The front of a hollow gauging mandrel has to be closed, so that its open end does not scoop up chips on the way into a bore. The mandrel is case-hardened and ground to size on the outside. Its nose is Ø42 at the tip, with a bore of Ø31, 10 mm deep, that continues at Ø30. Nothing may stand out in front, and the nose must not grow by even a few micrometres. The closure need not be airtight, as the mandrel has open windows further back. A blocked bore may push on it with 200 N. It must come out again without damage to the mandrel. Twelve a year are needed, for use in coolant.

A pressed plug would swell the ground nose, so this one is bonded. It is Ø30.96 in the Ø31 bore, which leaves 0.02 mm all round for the adhesive and puts no force on the wall.

At 10 mm it fills the depth of the bore and ends flush. The bond then covers about 850 mm², and a push of 200 N loads it with only 0.2 MPa, so the bond alone can hold it. A 0.8 mm chamfer at the inner end leads it in and keeps adhesive from being scraped off; the front edge has 0.3 mm.

To get it out again there is an M6 thread through the middle for a puller, after warming the bond. The thread stays open, which the brief allows. I turn the plug from C45 bar, tap it, part it off and blacken it.

CAD program (CadQuery, mm):

```python
"""End plug."""

import cadquery as cq

PLUG_D, PLUG_L, PLUG_PLAY = 31, 10, 0.04  # bonded, so that the ground nose keeps its size
PLUG_HOLE = 6  # for a puller

result = (
    cq.Workplane("YZ")
    .circle((PLUG_D - PLUG_PLAY) / 2)
    .extrude(PLUG_L)
    .faces("<X").edges().chamfer(0.3)
    .faces(">X").edges().chamfer(0.8)
    .faces(">X").workplane().hole(PLUG_HOLE)
)
```
